Below a toy drum hangs a clear light dome that turns at about 60 rpm, and this piece closes the drum around it. The drum's shell ends in an edge 54.5 mm across outside, with a 1.4 mm wall. The dome is 37.4 mm across where it passes through, and carries a flange 40.6 mm across whose underside is 0.7 mm below the shell's edge; the flange must be hidden and must not rub. A notch for two thin wires runs 3.8 mm up the shell from its edge, and its top 2 mm must stay open. The piece carries no load but handling, and 100,000 a year are wanted.

This is a flat ABS ring with a raised rim. The hole is 38 mm across, which leaves 0.3 mm all round the turning dome and still covers the flange's outer 1.3 mm.

The ring's plate is 1.4 mm thick and its upper face lies 1.1 mm below the shell's edge, so the flange turns 0.4 mm clear of it.

The shell's edge rests on a ledge inside the rim. A lip outside climbs 1.5 mm up the shell, with 0.06 mm of clearance for solvent cement. It shuts the foot of the wire notch, so the wires can't slip out, and leaves 2.3 mm open above.

The rim is 57 mm across and 4 mm high, with a 2.4 mm round on its lower edge. A two-plate mould that parts on the rim's widest line makes it without slides.

The model, in CadQuery:

```python
"""Drum base, about the drum's axis. Heights are from the floor under the toy; the shell's edge is at SHELL_BOTTOM."""

import math
import cadquery as cq

WALL = 1.4  # the ring's plate
SLIGHT = 0.6  # draft of the shell's outside, which narrows from DRUM_R at DECK_Z down to its edge
DRUM_R = 27.3
DRUM_BOTTOM = 73.5
BASE_RIM_R = 28.5
BASE_RIM_H = 4
DECK_Z = 81.3
SHELL_BOTTOM = 76
DOME_R = 18.6


def rise(run, degrees):
    return run * math.tan(math.radians(degrees))


seat, high = DRUM_R - rise(DECK_Z - SHELL_BOTTOM, SLIGHT) + 0.06, DRUM_BOTTOM + BASE_RIM_H
base = (
    cq.Workplane("XZ")
    .polyline([
        (DOME_R + 0.4, DRUM_BOTTOM),
        (BASE_RIM_R, DRUM_BOTTOM),
        (BASE_RIM_R, high),
        (seat + 0.2, high),
        (seat, high - 0.3),
        (seat, SHELL_BOTTOM),
        (seat - 1.3, SHELL_BOTTOM),
        (seat - 1.4, DRUM_BOTTOM + WALL),
        (DOME_R + 0.4, DRUM_BOTTOM + WALL),
    ])
    .close()
    .revolve(360, (0, 0, 0), (0, 1, 0))
)
base = base.faces("<Z").edges(cq.selectors.RadiusNthSelector(-1)).fillet(2.4)
base = base.faces(">Z").edges(cq.selectors.RadiusNthSelector(-1)).fillet(0.7)
base = base.faces("|Z").faces(">Z[1]").edges(cq.selectors.RadiusNthSelector(-1)).fillet(0.5)

result = base
```
